- Sets the preload of two large ball bearings that carry a robot arm.
- Clamped between a flange's shoulder and the back of a bearing's inner ring.
- It passes over a 180.03 mm seat on its way in, and comes to rest where that seat is undercut to 179.03 mm, 3 mm wide.
- The shoulder is flat out to 203 mm. The ring's back is flat from 182 to 196.5 mm across, and balls and outer ring turn beyond it.
- The gap to fill differs between gearboxes, from 1.8 to 2.7 mm.
- Thrust is 14.7 kN. Nothing slides on it.
- One per gearbox, 5,000 a year; it lives in grease.

Nothing rubs here, and the load is only pressed through. The contact runs from 182 to 196 mm, an area of 4,156 mm2, so the rated thrust gives 14,700 / 4,156 = 3.5 MPa. Plain C45 carries that without hardening, which also avoids warping a thin, wide ring.

It is blanked from strip 2.8 mm thick and ground flat to whatever the gearbox needs, between 1.8 and 2.7 mm. The nominal thickness is 2 mm.

The 180.6 mm bore slides over the seat with about 0.3 mm a side. At 196 mm outside, the ring backs nearly the whole face of the inner ring. In the undercut it can shift by up to 0.8 mm, which leaves thickness and preload unchanged.

The model, in CadQuery:

```python
"""Main shim."""

import cadquery as cq

MAIN_SHIM_BORE, MAIN_SHIM_D, MAIN_SHIM_T = 180.6, 196, 2  # ground to the main bearings' preload, 1.8 to 2.7 thick
bore = MAIN_SHIM_BORE
d = MAIN_SHIM_D
thickness = MAIN_SHIM_T

ring = cq.Workplane("XY").circle(d / 2).circle(bore / 2).extrude(thickness)

result = ring
```
